The disc carries three swinging blades under a robotic mower. Heights count up from the blades' underside, radii from the spindle.
- Hub: a 37 mm flange with its face at 14 mm, and three M4 threads at 13.5 mm radius. In its middle a 7.6 mm screw head stands 2.2 mm below the face.
- Blades: 35 x 18 x 0.6 mm, with a 6.2 mm hole 9.5 mm from one end. Each swings on an M4 screw with a 6 mm shoulder, 1 mm long, and is replaced by the owner several times a season.
- Cutting circle: about 200 mm.
- Speed: 2,500 rpm. Each blade pulls outward with 14 N; torque peaks at 0.3 N m.
- Room: 103 mm radius, up to 24 mm high.
- Stones, wet grass, sap. A blade that hits something must be able to fold out of the way.

To reach a 200 mm circle, a blade that extends 25.5 mm past its hole needs its screw at 74 mm radius; its outer corners then run on 200 mm. The disc is 85 mm in radius, so a folded blade disappears under it, and of a swung-out one only the tip stands out.

It is moulded in glass-filled PA6, stiff and tough against stones. The wall is 3 mm thick and dished: the middle bolts up to the hub, while the outer field lies 2.4 mm above the blades. The dish and a turned-up rim stiffen it. A ring 1.5 mm high surrounds the hub's flange with 0.2 mm of play and centres the disc.

Each blade has a boss with a 5 mm hole for an M4 insert, since plastic threads wouldn't last through repeated changes. Curved ribs beside each boss end 1 mm above the blade and catch one that is knocked upward. A closed nose in the middle covers the hub's screw.

The model, in build123d:

```python
"""Cutting disc."""

import math
from build123d import *

WALL = 3.0
DRAFT = 0.7
DISC_R = 85
BLADE_R = 74
DISC_TOP = 14
HUB_SCREW_R = 13.5


def lean(height, draft=DRAFT):
    return abs(height) * math.tan(math.radians(draft))


def brick(x0, x1, y0, y1, z0, z1):
    return Solid.make_box(abs(x1 - x0), abs(y1 - y0), abs(z1 - z0), Plane((min(x0, x1), min(y0, y1), min(z0, z1))))


def rod(start, end, d, end_d=None):
    way = Vector(end) - Vector(start)
    plane = Plane(start, z_dir=way)
    return Solid.make_cone(d / 2, end_d / 2, way.length, plane) if end_d else Solid.make_cylinder(d / 2, way.length, plane)


def post(x, y, z0, z1, d):
    return rod((x, y, z0), (x, y, z1), d)


def stud(x, y, root, tip, d):
    """A drafted boss or core, d across at its tip."""
    return rod((x, y, root), (x, y, tip), d + 2 * lean(tip - root), d)


def turned(profile):
    """A half section (r, z), swung about z."""
    return Solid.revolve(Face(Wire.make_polygon([(r, 0, z) for r, z in profile])), 360, Axis.Z)


def ring_of(count, shape, start=0.0):
    return [shape.rotate(Axis.Z, start + k * 360 / count) for k in range(count)]


BLADE_SEAT = 1.0
DISC_UNDER = [(DISC_R, 9), (DISC_R, 7), (DISC_R - 1, 5), (DISC_R - 4, 3), (50, 3), (26, DISC_TOP - WALL), (7.6, DISC_TOP - WALL)]

with BuildPart() as disc:
    with BuildSketch(Plane.XZ):
        Polygon(*DISC_UNDER, (7.3, 6), (6, 4.5), (0, 4), (0, 6.2), (4.8, 6.6), (5.1, DISC_TOP), (18.7, DISC_TOP), (18.8, DISC_TOP + 1.5), (20.4, DISC_TOP + 1.5), (20.6, DISC_TOP), (26.5, DISC_TOP), (50.5, 6), (DISC_R - 4.5, 6), (DISC_R - 2.8, 7), (DISC_R - 2.4, 9), align=None)
    revolve(axis=Axis.Z)
    guard = turned([(BLADE_R - 1, 3.5), (BLADE_R - 0.6, 1.6), (BLADE_R + 0.6, 1.6), (BLADE_R + 1, 3.5)]) & brick(0, DISC_R, -27, 27, 0, 4)
    add([*ring_of(3, stud(BLADE_R, 0, 4, BLADE_SEAT, 11)), *ring_of(3, stud(BLADE_R, 0, 5, 9, 10)), *ring_of(3, guard)])
    add([*ring_of(3, post(BLADE_R, 0, 0, 9, 5)), *ring_of(3, post(HUB_SCREW_R, 0, 8, DISC_TOP, 4.4))], mode=Mode.SUBTRACT)

result = disc.part
```
